Both legs of a heated, walking manikin swing on this axle, and their wiring reaches them through it. From its middle, a block 44 mm wide with a 30.1 mm bore holds it by two screws from above with 4 mm dog points, 14 mm to each side, and has a 13 mm opening for leads in front; on each side two ball bearings, 25 × 47 × 12 mm, with a 12 mm spacer between them, sit from 88 to 124 mm and must go on without force through the balls. Three leads of 3 mm go to each leg, which weighs up to 8 kg with its boot, hangs 112 mm from the middle and pulls up to 103 N fore and aft; two axles are needed a year.

Wires and bearings decide the size here, not strength. Three leads in a row need 9.4 mm, so the bore is 14 mm, with room for a smooth bush at each mouth. Bright C45 tube of 30 mm fits the block as it comes.

The ends are turned to 24.98 mm, so the bearings slide on by hand. The step at 88 mm is their shoulder, and a groove 1.3 mm wide at 124 mm takes the circlip that holds them. The axle is 256 mm long.

Weight and pull together are 130 N, 90 mm outside the block: 12 N m on 2.5 cm³, or about 5 MPa.

At the middle a 13 mm hole goes through the front wall only. Two seats on top, 4.1 mm wide and 2.5 mm deep, take the dog points.

The model, in build123d:

```python
"""Hip axle, drawn along z with its middle at the origin; its front faces -y and its top -x."""

import math
from functools import cache
from build123d import *

AXLE_D = 30
AXLE_BORE = 14
AXLE_PORT = 13
DOG_D = 4
DOG_SEAT = 2.5
AXLE_SCREW_X = 14
BEARING_W, HUB_L, HUB_LIP, HUB_SPACER = 12, 44, 3, 12
RING_PLAY = 0.02
HIP = dict(d=25, seat=47, ring=32, hub=64, x=85, step=AXLE_D, groove=23.9, recess=49.5, screw_r=54.5, screws=(-25, 25))  # bearing 6005
X = Vector(1, 0, 0)
Y = Vector(0, 1, 0)


def tan(degrees):
    return math.tan(math.radians(degrees))


def facing(at, z, x=None):
    """A place at a point, with its z axis along z."""
    return Plane(origin=at, z_dir=z, x_dir=x).location


def hole(at, along, d, depth, **finish):
    return dict(at=tuple(at), along=tuple(along), d=d, depth=depth, **finish)


def drill(holes):
    """Drilled holes with their 118 degree point, tapped, reamed or countersunk."""
    for h in holes:
        r, point = h.get("ream", h["d"]) / 2, h["d"] / 2 / tan(59)
        side = [(h["tap"] / 2, 0), (h["tap"] / 2, h["tap_depth"]), (r, h["tap_depth"])] if "tap" in h else [(r, 0)]
        if "countersink" in h:
            side = [(h["countersink"] / 2, 0), (r, h["countersink"] / 2 - r)]
        section = Face(Wire.make_polygon([(u, 0, w) for u, w in [(0, -1), (side[0][0], -1), *side, (r, h["depth"] - point), (0, h["depth"])]]))
        add(facing(h["at"], h["along"]) * Solid.revolve(section, 360, Axis.Z), mode=Mode.SUBTRACT)


def stepped(*steps, edge=0.5, start=0):
    """A turned outline (d, z) from steps of (d, z at its end), with a chamfer on each outer corner. Bores take a negative edge."""
    line, z0 = [], start
    for k, (d, z1) in enumerate(steps):
        first = k == 0 or (steps[k - 1][0] - d) * edge < 0
        last = k == len(steps) - 1 or (steps[k + 1][0] - d) * edge < 0
        line += [(d - 2 * edge, z0), (d, z0 + abs(edge))] if first else [(d, z0)]
        line += [(d, z1 - abs(edge)), (d - 2 * edge, z1)] if last else [(d, z1)]
        z0 = z1
    return line


def turn(outside, inside=None, mode=Mode.ADD):
    """Revolves an outline (d, z), and the outline of its bore, about z."""
    inside = inside or [(0, outside[0][1]), (0, outside[-1][1])]
    revolve(Face(Wire.make_polygon([(d / 2, 0, z) for d, z in [*outside, *inside[::-1]]])), Axis.Z, mode=mode)


def groove(d0, d1, z, width):
    turn([(max(d0, d1), z), (max(d0, d1), z + width)], [(min(d0, d1), z), (min(d0, d1), z + width)], Mode.SUBTRACT)


CIRCLIP_SLOT = 1.3
BEARINGS_END = HUB_LIP + 2 * BEARING_W + HUB_SPACER
AXLE_HOLES = [hole((0, -AXLE_D / 2, 0), Y, AXLE_PORT, AXLE_D / 2 + 2),
              *(hole((-AXLE_D / 2, 0, z), X, DOG_D + 0.1, DOG_SEAT + 0.3 * DOG_D) for z in (-AXLE_SCREW_X, AXLE_SCREW_X))]  # seats for the dog points that locate it


def axle_half(size):
    """The outline of an axle from its middle to one end."""
    tube = [(AXLE_D, size["x"] - 5)] if size["step"] < AXLE_D else []
    return [(AXLE_D, 0), *stepped(*tube, (size["step"], size["x"] + HUB_LIP), (size["d"] - RING_PLAY, size["x"] + HUB_L - 1))[2:]]


def axle(size):
    half = axle_half(size)
    with BuildPart() as tube:
        turn([(d, -z) for d, z in half[:0:-1]] + half[1:], stepped((AXLE_BORE, half[-1][1]), start=-half[-1][1], edge=-1))
        for z in (size["x"] + BEARINGS_END, -size["x"] - BEARINGS_END - CIRCLIP_SLOT):
            groove(size["groove"], size["d"] + 2, z, CIRCLIP_SLOT)
        drill(AXLE_HOLES)
    return tube.part


@cache
def make_hip_axle():
    return axle(HIP)


result = make_hip_axle()
```
